This cam passes a closing spring's stroke to a circuit breaker's contacts, but only through a pawl that can be tripped. It swings 35° clockwise on an 11.95 mm spindle journal. Positions are radius and angle from that axis, breaker open, seen from the front, anticlockwise from the right.

- Spring-driven toggle pin, 12 mm: radius 45, sweeps from 225° to 135°. At 225° it must hold the cam open; on the way up it may push only the pawl.
- Pawl: 10 mm pivot pin at 60 mm, 245°; 5 mm stop pin at 60 mm, 265°. Its pull on the pivot reaches 2.5 kN, 2.8 mm behind the cam.
- Output lever: 10 mm pin at 42 mm, 107.5°.
- Opening spring: 10 mm post of 42CrMo4 at 45 mm, 2.5°; up to 850 N, 21.8 mm in front of the cam.
- Fixed stop pillar: 20 mm diameter, at 42 mm, 300°.
- Layer: 5.5 mm deep, from the rear bush's rim to the crank.
- 2,000 a year.

The toggle pin must be able to hold this cam but never to close it directly. Its notch, 12.4 mm wide, therefore has an end only at 225°, where the resting spring presses the pin and keeps the cam open. The other side is left open, and the pin runs on to the pawl. With an end there too, the pin would drive the cam itself and no trip could release it.

A second notch, 20.4 mm wide, straddles the fixed pillar and stops the cam after 35° either way.

The pawl's pivot sits on a sector of 69 mm radius. Its hole keeps at least 3.9 mm of metal, so the pull averages at most 2,500/(2 x 3.9 x 5) = 64 MPa there. It also tips the pin, whose pressure on the hole's edge reaches 2,500 x (6 x 2.8 + 4 x 5)/(10 x 5²) = 368 MPa. A pressed pin may bear about 0.35 of the tensile strength under steady load, here 490 MPa. Round lands carry the spring post and the output pin.

The spring post needs a deeper seat than the plate gives. In 5 mm its edge pressure would be 850 x (6 x 21.8 + 4 x 5)/(10 x 5²) = 513 MPa, and the post's steel may bear about 385. If the post works loose, the breaker may not open. A 16 mm disc of the same wear steel, 4 mm thick, is therefore welded behind the land, except beside the pillar's notch, and reamed with it. In a seat 9 mm deep the pressure is 850 x (6 x 21.8 + 4 x 9)/(10 x 9²) = 175 MPa. That asks for a tensile strength of 175/0.35 = 500 MPa, which the wear steel keeps even where the weld softens it. I ask the post's designer for 4 mm more at its rear end, 36.3 mm in all, to fill the seat. The disc lies clear of the rear bush's rim, where the back plate is 5.7 mm behind the cam, so 1.7 mm is left behind it. With the breaker closed, it clears the stop pillar by 2.9 mm.

5 mm plate leaves 0.5 mm of play in the layer. I choose 450 HB wear steel because pin and pillar keep striking the notches. The outline is laser-cut, and the pin holes and bore are reamed.

CAD program (CadQuery, mm):

```python
"""Breaker cam."""

from math import acos, cos, degrees, radians, sin
import cadquery as cq

CAM_T = 5
TOGGLE = 45
THROW, CAM_SWING = 90, 35
FREE_RUN = THROW - CAM_SWING
CAM_ARM = 42
STOP_R = 42
STOP_ANGLE = 60
PAWL_PIVOT = (60, 245)
PAWL_STOP = (60, 265)
OPENING_PIN = (45, 2.5)
SEAT_D, SEAT_T = 16, 4  # the disc behind the spring post's land
TIGHT = 0.03  # what a press fit has in its sizes


def polar(r, angle, about=(0, 0)):
    return about[0] + r * cos(radians(angle)), about[1] + r * sin(radians(angle))


def bar(ra, rb, length):
    """Two round ends and the tangents between them."""
    lean = degrees(acos((ra - rb) / length))
    end = (0, length)
    return (
        cq.Workplane("XY")
        .moveTo(*polar(ra, 90 - lean))
        .lineTo(*polar(rb, 90 - lean, end))
        .threePointArc((0, length + rb), polar(rb, 90 + lean, end))
        .lineTo(*polar(ra, 90 + lean))
        .threePointArc((0, -ra), polar(ra, 90 - lean))
        .close()
        .extrude(CAM_T)
    )


def sector(r, start, end):
    return (
        cq.Workplane("XY")
        .lineTo(*polar(r, start))
        .threePointArc(polar(r, (start + end) / 2), polar(r, end))
        .close()
        .extrude(CAM_T)
    )


def arc_slot(r, start, end, pin):
    """A slot in which a pin runs with 0.2 of play a side, and meets the ends at these angles."""
    short = degrees(0.2 / r)
    start, end = start + short, end - short
    middle = (start + end) / 2
    w = pin / 2 + 0.2
    return (
        cq.Workplane("XY")
        .moveTo(*polar(r - w, start))
        .threePointArc(polar(r - w, middle), polar(r - w, end))
        .threePointArc(polar(w, end + 90, polar(r, end)), polar(r + w, end))
        .threePointArc(polar(r + w, middle), polar(r + w, start))
        .threePointArc(polar(w, start - 90, polar(r, start)), polar(r - w, start))
        .close()
        .extrude(CAM_T)
    )


TOGGLE_PIN = 12

# Drawn in mid swing: arm to the output lever, notch for the toggle pin, notch for the stop pillar.
cam = (
    bar(18, 9.5, CAM_ARM)
    .union(sector(TOGGLE + 5, 180, 256))
    .union(sector(STOP_R + 6, 255, 360))
    .cut(arc_slot(TOGGLE, 180 - FREE_RUN / 2, 180 + FREE_RUN / 2, TOGGLE_PIN))
    .cut(arc_slot(STOP_R, -STOP_ANGLE - CAM_SWING / 2, -STOP_ANGLE + CAM_SWING / 2, 20))
)

# Its notch is open at the closing end, where the pawl stands.
pivot, stop, spring = (polar(r, a - CAM_SWING / 2) for r, a in (PAWL_PIVOT, PAWL_STOP, OPENING_PIN))
pawl_arm = sector(69, 219, 254).cut(cq.Workplane("XY").circle(40).extrude(CAM_T))
spring_boss = cq.Workplane("XY").pushPoints([spring]).circle(10).extrude(CAM_T)

# Welded on behind before reaming, it makes the spring post's seat 9 deep.
spring_seat = cq.Workplane("XY").pushPoints([spring]).circle(SEAT_D / 2).extrude(-SEAT_T)

# Reamed holes that grip the pins and the spring post, around the bore that runs on the spindle.
result = (
    cam.union(pawl_arm)
    .union(spring_boss)
    .union(spring_seat)
    .faces(">Z")
    .workplane(origin=(0, 0, 0))
    .pushPoints([(0, 0)])
    .hole(12)
    .pushPoints([(0, CAM_ARM), pivot, spring])
    .hole(10 - TIGHT)
    .pushPoints([stop])
    .hole(5 - TIGHT)
)
```
